This is the inner half of a battery's negative post: it takes current from a copper connector inside the cell and hands it to an aluminium upper half. We use 2,000,000 a year.

Take the underside of the lid insulator as datum. The insulator has a 24.2 mm hole, which leaves room round a seal 21.2 mm across with a 16 mm bore; the post must bear on the insulator round that hole and press the seal evenly. The aluminium half is 16 mm across and starts 2.1 mm above the datum. The connector, 1.5 mm thick with a 5 mm locating hole on the axis, lies against the foot's lower face, which may be at most 4 mm below the datum.

It carries 140 A daily and 280 A at most. The terminal can be pulled with 1,000 N, 9 mm off the axis. The lower face is wet with electrolyte at the anode's potential.

At the anode's potential aluminium would alloy with lithium, so this half is copper. A headed blank suits it: a plain stepped round with no undercut.

The flange is 28 mm across, which gives 1.9 mm of bearing outside the insulator's hole. It is 3 mm thick. With the pull 9 mm off the axis, its edge sees about 29 N/mm. Taken as a radial strip with a 5 mm lever, that is roughly 160 MPa at the shank; work-hardened copper should bear it, but a pull test must show it.

The 16 mm shank rises 2.1 mm above the flange to meet the aluminium, which is friction welded on. Its section of 201 mm2 carries 140 A at 0.7 A/mm2. Below, a pip 4.85 mm across and 1.5 mm high centres the connector and ends flush with its far face for the weld.

The model, in FreeCAD:

```python
"""Negative post foot, shank up; z = 0 is the flange's lower face, 3 mm below the brief's datum."""

import FreeCAD as App
import Part
from FreeCAD import Vector

HEIGHT = 204.5
POST_D = 16
POST_TOP = 207.2
FILM = 0.1
PATCH_T = 0.3
LID_T = 3.5
FLANGE_D = 28
FLANGE_T = 3
POST_CAP_H = 6
PIP_D = 4.85
PIP_H = 1.5
INS_T = 1.5
LID_TOP = HEIGHT - PATCH_T - FILM
LID_UNDER = LID_TOP - LID_T
FLANGE_TOP = LID_UNDER - INS_T
POST_FOOT = FLANGE_TOP - FLANGE_T
POST_H = POST_TOP - POST_FOOT

flange = Part.makeCylinder(FLANGE_D / 2, FLANGE_T)
post = Part.makeCylinder(POST_D / 2, POST_H - POST_CAP_H)
pip = Part.makeCylinder(PIP_D / 2, PIP_H, Vector(0, 0, -PIP_H))
foot = flange.fuse(post).removeSplitter().fuse(pip).removeSplitter()

result = foot
Part.show(result)
```
